- Roof of an indoor transformer case. It keeps vertical drips off live coils while warm air leaves beneath its edge.
- Heights are from the ground, other positions from the case centre.
- It rests on two side sheets, 770 mm over their outer faces, with top edges 978.2 mm up.
- M6 threads in the sides: 956 mm up, 180 mm in front of and behind the middle, on embosses 0.8 mm proud.
- Front and rear panels are 508 mm over their outer faces. From 858 mm up they lean inward at 35°, 642 mm wide. Air slots of 0.0226 m² per panel lie between 917 and 966 mm.
- It comes off whenever the core is hoisted out.
- Largest case allowed: 900 x 600 x 1,100 mm.
- One per unit, 1,500 a year.

Outlet holes in the roof would let drips fall on the coils, so the top is closed and a 45 mm skirt hangs round it. The lowest slot ends lie 18 mm below the skirt's edge but about 40 mm inside it, out of reach of falling drops. Between skirt and leaning panel a 45 mm throat remains. Over 642 mm that is 0.029 m² a side, more than the slots' 0.0226 m², so the skirt doesn't throttle the air.

The lid measures 775 x 513 mm and clears the sides by 1 mm each, so it drops on easily. Its inner bends land on the sides' top edges. Holes of 7.5 mm let the M6 screws find their threads.

It is laser cut from 1.52 mm DC01 steel, folded and powder coated. The front and rear skirts run on past the ends of the other two with a 0.25 mm gap. That closes the corners without welding, except small reliefs at the bends.

The model, in CadQuery:

```python
"""Lid. z = 0 is its top face, 980 mm above the ground."""

import cadquery as cq

SKIN, SKIN_R = 1.52, 2
CLEAR = {6: 7.5, 8: 9, 10: 11, 12: 13.5}  # hole for each thread
WIDTH, DEPTH, HEIGHT = 770, 505, 980
SKIRT, LID_PLAY = 45, 1
LID_W, LID_D = WIDTH + 2 * (SKIN + LID_PLAY), DEPTH + 8
LID_GAP = 0.25  # between the skirts at a corner
SIDE_SCREW_Y, LID_SCREW_Z = 180, HEIGHT - 24
LID_SIDE_L = LID_D - 2 * (SKIN + LID_GAP)


def rounded(length, span, height, radius):
    return (
        cq.Workplane("XY", origin=(0, 0, -SKIRT))
        .box(length, span, height, centered=(True, True, False))
        .edges("|X and >Z")
        .fillet(radius)
    )


def skirted(span, width):
    length = width - 2 * (SKIN + SKIN_R)
    outside = rounded(length, span, SKIRT, SKIN + SKIN_R)
    inside = rounded(length, span - 2 * SKIN, SKIRT - SKIN, SKIN_R)
    return outside.cut(inside)


lid_long = skirted(LID_D, LID_W)
lid_cross = skirted(LID_W, LID_D).rotate((0, 0, 0), (0, 0, 1), 90)

screw_holes = (
    cq.Workplane("YZ")
    .pushPoints([(y, LID_SCREW_Z - HEIGHT) for y in (SIDE_SCREW_Y, -SIDE_SCREW_Y)])
    .circle(CLEAR[6] / 2)
    .extrude(LID_W, both=True)
)
lid_cross = lid_cross.cut(screw_holes)

straight = SKIRT - SKIN - SKIN_R  # below the corner reliefs the skirts run on and close the corners
long_ends = (
    cq.Workplane("XY", origin=(0, 0, -SKIRT))
    .rarray(1, LID_D - SKIN, 1, 2)
    .rect(LID_W, SKIN)
    .extrude(straight)
)
cross_ends = (
    cq.Workplane("XY", origin=(0, 0, -SKIRT))
    .rarray(LID_W - SKIN, LID_SIDE_L - SKIN_R, 2, 2)
    .rect(SKIN, SKIN_R)
    .extrude(straight)
)

result = lid_long.union(lid_cross).union(long_ends).union(cross_ends)
```
